- One part for two places on a small robot's bare aluminium deck; two a year.
- First place: under two circuit boards that stand on edge, parallel, each 22 mm long, outer faces 35.8 apart. Heat sinks 15 mm long stand between them, level with the boards' lower edges. Together they weigh 17 g.
- Room there: 29 mm along the deck, between motors and cable splices.
- Second place: under a radio receiver, 41 x 25 mm, 14 g.
- Must hold them without screws, keep the boards' edges off the metal, and soften knocks.
- It should not show beyond the receiver.

Holding, insulating and softening together point to double-sided adhesive foam. It is 2 mm thick, which keeps the boards' edges that far from the aluminium. For two pieces I cut it by laser with the liners on, so no die is needed.

One size has to serve both places. The boards set the width: 35.6 mm ends 0.1 inside their outer faces, so both edges and the heat sinks between them stand on foam. The length of 21 ends 0.5 short of the boards at both ends.

Under the receiver the same pad stays hidden, 2.7 inside its ends and 2 inside its sides. The corners are rounded to 1 mm, so they are slower to lift.

The part in build123d (millimetres):

```python
"""Foam pad."""

from build123d import *

PAD_T, PAD_SIZE, PAD_CORNER = 2, (35.6, 21), 1

with BuildPart() as pad:
    with BuildSketch():
        RectangleRounded(*PAD_SIZE, PAD_CORNER)
    extrude(amount=PAD_T)

result = pad.part
```
